Steam leaves a cylinder block's front through a 4 mm port and must turn square into a copper pipe that runs along the block, 10 mm outside and 8 mm inside. The pipe's axis lies 13.5 mm in front of the block and its end is 14.2 mm from the port's axis; a gasket takes up 0.8 mm at the block, where M2.5 holes stand 9.5 mm above and below the port for bolts with 4.5 mm hexagon heads. On the side away from the pipe, a drain valve's wheel begins 10 mm from the port's axis. The far end of the pipe mirrors this one, so 60 a year are needed, tight at 8 bar and 152 °C.

If the piece is symmetrical about the plane of its two legs, one pattern serves both ends of the pipe. I cast it in bronze, parted on that plane, and machine the flange face and the pipe end.

Two 4 mm drillings meet at the corner, so no core is needed. The body is 12 mm across and its bend leaves 1.9 mm of wall at the heel.

The pipe end is a spigot 7.9 mm across and 4 mm long. It enters the pipe with 0.05 mm all round for silver solder, and the 0.2 mm gap at the shoulder lets the pipe slide to suit the ports.

The flange is an oval 26 by 14 mm and 3 mm thick, 12.7 mm from the pipe's axis. It reaches 7 mm sideways, clear of the wheel. Spot faces 8 mm wide seat the bolt heads beside the body.

CAD program (FreeCAD, mm):

```python
"""Elbow.

The origin is where the port's axis meets the pipe's. The block lies towards +Y,
the pipe runs to +X and Z is up. Only FRONT and PIPE_Y are measured from the
plane of the cylinders' axes.
"""

from math import asin, cos, radians, sin, tan

import FreeCAD as App
import Part
from FreeCAD import Vector

DRAFT = 2
PLAY = 0.05  # gap for the solder all round, taken off the spigot
FRONT = -20
GASKET_T = 0.8
STEAM_WAY = 4
PIPE_D = 10
PIPE_Y = -33.5
ELBOW_D = 12
ELBOW_L = 14
ELBOW_SPIGOT = 4
OVAL_R = 7
OVAL_EAR = 3.5
OVAL_BOLT = 9.5
OVAL_T = 3
TRANSFER_WALL = 1

X, Y, Z = Vector(1, 0, 0), Vector(0, 1, 0), Vector(0, 0, 1)


def oval(r, ear, reach):
    """A two-bolt flange's outline, long on X."""
    lean = asin((r - ear) / reach)
    x0, y0 = r * sin(lean), r * cos(lean)
    x1, y1 = reach + ear * sin(lean), ear * cos(lean)
    edges = [
        Part.Arc(Vector(-x0, y0, 0), Vector(0, r, 0), Vector(x0, y0, 0)),
        Part.LineSegment(Vector(x0, y0, 0), Vector(x1, y1, 0)),
        Part.Arc(Vector(x1, y1, 0), Vector(reach + ear, 0, 0), Vector(x1, -y1, 0)),
        Part.LineSegment(Vector(x1, -y1, 0), Vector(x0, -y0, 0)),
        Part.Arc(Vector(x0, -y0, 0), Vector(0, -r, 0), Vector(-x0, -y0, 0)),
        Part.LineSegment(Vector(-x0, -y0, 0), Vector(-x1, -y1, 0)),
        Part.Arc(Vector(-x1, -y1, 0), Vector(-reach - ear, 0, 0), Vector(-x1, y1, 0)),
        Part.LineSegment(Vector(-x1, y1, 0), Vector(-x0, y0, 0)),
    ]
    return Part.Wire([edge.toShape() for edge in edges])


ELBOW_OUT = FRONT - GASKET_T - PIPE_Y  # from the flange's face to the pipe's axis
ELBOW_TIP, ELBOW_BLEND = ELBOW_L + ELBOW_SPIGOT, 3


def elbow_casting():
    """Parted on the plane of its two legs."""
    bend = ELBOW_D / 2 + 0.2
    section = Part.Circle(Vector(0, bend, 0), -Y, ELBOW_D / 2).toShape()
    corner = Part.Face(Part.Wire([section])).revolve(Vector(bend, bend, 0), Z, 90)
    flange_leg = Part.makeCylinder(ELBOW_D / 2, ELBOW_OUT - bend, Vector(0, bend, 0), Y)
    spigot_leg = Part.makeCylinder(ELBOW_D / 2, ELBOW_L - bend, Vector(bend, 0, 0), X)

    back = ELBOW_OUT - OVAL_T
    blend = Part.makeCone(
        OVAL_R - 0.1, ELBOW_D / 2 - 0.1, ELBOW_BLEND, Vector(0, back, 0), -Y
    )

    # the flange stands on Z, its back drafted both ways from the parting plane
    flange = Part.Face(oval(OVAL_R, OVAL_EAR, OVAL_BOLT)).extrude(Z * (OVAL_T + 1))
    flange.Placement = App.Placement(Vector(0, ELBOW_OUT, 0), App.Rotation(Z, -X, -Y))
    half = 2 * OVAL_BOLT
    low = back - 0.6
    rise = half * tan(radians(DRAFT))
    side = -1.5 * OVAL_R
    profile = Part.makePolygon([
        Vector(side, low, 0),
        Vector(side, low + rise, -half),
        Vector(side, ELBOW_OUT, -half),
        Vector(side, ELBOW_OUT, half),
        Vector(side, low + rise, half),
        Vector(side, low, 0),
    ])
    drafted = Part.Face(profile).extrude(X * (3 * OVAL_R))
    return flange_leg.multiFuse([corner, spigot_leg, blend, flange.common(drafted)])


spigot = Part.makeCylinder(
    PIPE_D / 2 - TRANSFER_WALL - PLAY, ELBOW_SPIGOT, Vector(ELBOW_L, 0, 0), X
)

# steam ways: only their points pass the corner
way_r = STEAM_WAY / 2
flange_way = Part.makeCylinder(way_r, ELBOW_OUT, Vector(0, 0, 0), Y).fuse(
    Part.makeCone(way_r, 0, 0.6 * way_r, Vector(0, 0, 0), -Y)
)
spigot_way = Part.makeCylinder(way_r, ELBOW_TIP, Vector(0, 0, 0), X).fuse(
    Part.makeCone(way_r, 0, 0.6 * way_r, Vector(0, 0, 0), -X)
)

# bolt holes and their spot faces
spot_faces = [
    Part.makeCylinder(
        8 / 2, ELBOW_BLEND, Vector(0, ELBOW_OUT - OVAL_T, k * (OVAL_BOLT + 0.8)), -Y
    )
    for k in (-1, 1)
]
bolt_holes = [
    Part.makeCylinder(2.7 / 2, OVAL_T + 1, Vector(0, ELBOW_OUT, z), -Y)
    for z in (-OVAL_BOLT, OVAL_BOLT)
]

result = elbow_casting().fuse(spigot).removeSplitter()
for tool in [flange_way, spigot_way] + spot_faces + bolt_holes:
    result = result.cut(tool)
result = result.removeSplitter()
Part.show(result)
```
